Tools of many makes are bolted to the end of this robot arm, so its last part must present the standard face and house a small circuit board. All heights are measured from the last joint's seam plane.

- Joint side: a steel rim, 81.96 mm across, enters and seats 14.5 mm in. Twelve radial M5 threads lie 8 mm in, 30° apart from +X, with a 4 mm pin 5.5 mm in at 165°, anticlockwise seen from the joint. A board 73.8 mm across and 1.6 thick lies behind the rim. A flush band, 92 outside and 0.8 thick, covers the screws; its own M2.5 screw sits 7.5 mm in at 285°. A 1.5 mm O-ring lies where the rim seats, between the rim's 2.1 mm chamfer and this part's corner. A 92 mm housing ends at the seam plane and doesn't turn with this part, which stays 0.5 mm off it.
- Tool side, at 57 mm: ISO 9409-1-50-4-M6, with 63 mm register, 31.5 mm recess, four M6 on a 50 mm circle and a 6 mm pin hole on +X.
- Inside: a board 62 mm across on two M2.5 spacers, 26 mm either side of the axis along Y.
- An M8 × 1 panel socket faces +X, 22.5 mm from the seam.
- Peak torque 57 Nm, oil spray, 300 a year.

Nearly every feature is round and shares one axis, so I turn the flange from 6061-T6 bar, from both ends, then drill and mill the rest. A casting would need the same machining on both faces.

The joint's rim fits an 82 mm bore, clocked by an open slot. Behind it the opening is 75 mm, 0.6 clear of the first board, and then narrows to a 68 mm room for the second.

The room's floor lies 41 mm from the seam. That leaves 16 mm up to the tool face, so the M6 threads can be 10 mm deep and stay blind, and no oil enters through them. The 31.5 mm recess is 6 deep, with 10 mm of metal left behind it.

Outside, the body drops from 92 mm to a 76 mm waist with a large R28 blend that wipes clean. The panel socket gets a 14 mm flat seat, where 6.5 mm of wall holds its thread.

The model, in FreeCAD:

```python
"""Tool flange. Z = 0 is the seam plane and Z points into the joint, so the brief's heights are negative here: the tool face lies at -57."""

import FreeCAD as App
import Part
from FreeCAD import Vector
from math import cos, hypot, radians, sin, tan

WRIST = 121
FIT = 0.02
LEAD_IN = 0.5
PITCH = {2.5: 0.45, 3: 0.5, 4: 0.7, 5: 0.8, 6: 1, 8: 1.25}
CLEAR = {2.5: 2.9, 3: 3.4, 4: 4.5, 5: 5.5, 6: 6.6, 8: 9}
DRILL_POINT = 140
SEAM_GAP = 0.5
BAND_T = 0.8
SOCKET_WALL = 5
SOCKET_LEDGE = 3.5
CLOCK_SLOT = (4.1, 7.5)

# The small size of joint drive, of which this flange takes only the seam. Z runs from the seam into the joint.
MOUTH = 92  # across the turning seam
BAND = 14  # width of the seam band
RADIAL_SCREW = (5, 12)  # thread, length
RADIALS = (12, 0)  # count, angle of the first

SPIGOT = MOUTH - 2 * SOCKET_WALL
FACE_Z = -SEAM_GAP - BAND
BAND_Z = -SEAM_GAP - BAND / 2
RADIAL_Z = FACE_Z + RADIAL_SCREW[0] + 1.5
OPENING = SPIGOT - 2 * SOCKET_LEDGE
RADIAL_ANGLES = [RADIALS[1] + k * 360 / RADIALS[0] for k in range(RADIALS[0])]
PIN_ANGLE = 180 + RADIALS[1] - 180 / RADIALS[0]
SEAT_D = MOUTH - 2 * BAND_T  # the seat under a seam band

NECK_Z = 64
FLANGE_CLIP = 285
FLANGE_LENGTH = WRIST - NECK_Z
ISO_REGISTER, ISO_RECESS, ISO_CIRCLE, ISO_PIN, ISO_DEPTH = 63, 31.5, 50, 6, 6
FLANGE_WAIST, FLANGE_KNEE, FLANGE_BLEND, FLANGE_ROOM, FLANGE_FLOOR = 76, -40, 28, 68, -41
TOOL_SOCKET_X, TOOL_SOCKET_Z, TOOL_SOCKET_SEAT = 44, -22.5, 14
TOOL_BOARD_HOLES = ((0, 26), (0, -26))

ORIGIN = Vector(0, 0, 0)
X, Y, Z = Vector(1, 0, 0), Vector(0, 1, 0), Vector(0, 0, 1)


def circle_of(d, count, start):
    """Points on a screw circle."""
    return [(d / 2 * cos(a), d / 2 * sin(a)) for a in (radians(start + 360 * k / count) for k in range(count))]


def chamfered(outline):
    """The (diameter, z) corners of a turned outline; a third number chamfers that corner."""
    points = []
    for k, (d, z, *cut) in enumerate(outline):
        if not cut:
            points.append((d, z))
            continue
        for d2, z2, *_ in (outline[k - 1], outline[(k + 1) % len(outline)]):
            share = cut[0] / hypot((d2 - d) / 2, z2 - z)
            points.append((d + (d2 - d) * share, z + (z2 - z) * share))
    return points


def turned(outline):
    """The solid of a turned outline, revolved about Z."""
    points = [Vector(d / 2, 0, z) for d, z in chamfered(outline)]
    return Part.Face(Part.makePolygon(points + points[:1])).revolve(ORIGIN, Z, 360)


def point_length(d, point=DRILL_POINT):
    return d / 2 / tan(radians(point / 2))


def drilled(d, depth, point=DRILL_POINT):
    """A drilled hole that goes down from the origin."""
    return turned([(0, 0), (d, 0), (d, -depth), (0, -depth - point_length(d, point))])


def tapped(d, depth):
    """A tapped hole that goes down from the origin, drilled two pitches past its thread."""
    core, end = d - PITCH[d], depth + 2 * PITCH[d]
    return turned([(0, 0.5), (d, 0.5), (d, -depth), (core, -depth), (core, -end), (0, -end - point_length(core))])


def countersunk(d, depth):
    """A clearance hole for an ISO 10642 head that lies flush with the origin."""
    head = 2.24 * d
    return turned([(0, 0.5), (head + 1, 0.5), (CLEAR[d], (CLEAR[d] - head) / 2), (CLEAR[d], -depth), (0, -depth)])


def from_above(points, z):
    return [App.Placement(Vector(x, y, z), App.Rotation()) for x, y in points]


def from_below(points, z):
    return [App.Placement(Vector(x, y, z), App.Rotation(X, 180)) for x, y in points]


def radial(d, z, angles):
    """Places round a diameter, with their Z pointing outward."""
    return [App.Placement(ORIGIN, App.Rotation(Z, a)) * App.Placement(Vector(d / 2, 0, z), App.Rotation(Y, 90)) for a in angles]


def placed(shape, places):
    """Copies of a shape at each of the places."""
    return [shape.transformed(place.toMatrix()) for place in places]


def socket_cuts(clip):
    """What is cut for a socket: the radial screw holes, the clocking pin's slot and the band screw's thread."""
    slot = Part.makeBox(SOCKET_WALL + 1, *CLOCK_SLOT, Vector(SPIGOT / 2 - 1, -CLOCK_SLOT[0] / 2, -SEAM_GAP - CLOCK_SLOT[1]))
    slot.rotate(ORIGIN, Z, PIN_ANGLE)
    return [*placed(countersunk(RADIAL_SCREW[0], SOCKET_WALL), radial(SEAT_D - 0.6, RADIAL_Z, RADIAL_ANGLES)),
            slot,
            *placed(tapped(2.5, SOCKET_WALL), radial(SEAT_D, BAND_Z, [clip]))]


TOOL_SOCKET = Vector(TOOL_SOCKET_X, 0, TOOL_SOCKET_Z)
ISO_HOLES, ISO_PIN_AT = circle_of(ISO_CIRCLE, 4, 45), (ISO_CIRCLE / 2, 0)


def tool_flange_outline():
    face = -FLANGE_LENGTH
    return [(0, face + ISO_DEPTH), (ISO_RECESS, face + ISO_DEPTH), (ISO_RECESS, face, LEAD_IN), (ISO_REGISTER - FIT, face, LEAD_IN),
            (ISO_REGISTER - FIT, face + ISO_DEPTH), (FLANGE_WAIST, face + ISO_DEPTH, 1), (FLANGE_WAIST, FLANGE_KNEE), (MOUTH, face + 29, 1.5),
            (MOUTH, FACE_Z), (SEAT_D, FACE_Z), (SEAT_D, -SEAM_GAP), (SPIGOT, -SEAM_GAP, LEAD_IN), (SPIGOT, FACE_Z),
            (OPENING, FACE_Z), (OPENING, face + 30), (FLANGE_ROOM, face + 22), (FLANGE_ROOM, FLANGE_FLOOR), (0, FLANGE_FLOOR)]


flange = turned(tool_flange_outline())
# The turned faces begin and end at the clocking slot, so that the slot leaves the spigot's chamfer in one piece.
flange.rotate(ORIGIN, Z, PIN_ANGLE)
knee = [e for e in flange.Edges if isinstance(e.Curve, Part.Circle) and abs(e.CenterOfMass.z - FLANGE_KNEE) < 0.1]
flange = flange.makeFillet(FLANGE_BLEND, knee)

flange = flange.cut(socket_cuts(FLANGE_CLIP))
flange = flange.cut([
    *placed(tapped(6, 10), from_below(ISO_HOLES, -FLANGE_LENGTH)),
    *placed(drilled(ISO_PIN + FIT, 8), from_below([ISO_PIN_AT], -FLANGE_LENGTH)),
    *placed(tapped(2.5, 5), from_above(TOOL_BOARD_HOLES, FLANGE_FLOOR)),
])
flange = flange.cut(Part.makeCylinder(TOOL_SOCKET_SEAT / 2, 5, TOOL_SOCKET, X))
flange = flange.cut(Part.makeCylinder(8 / 2, 9, TOOL_SOCKET, -X))  # M8 x 1

result = flange
Part.show(result)
```
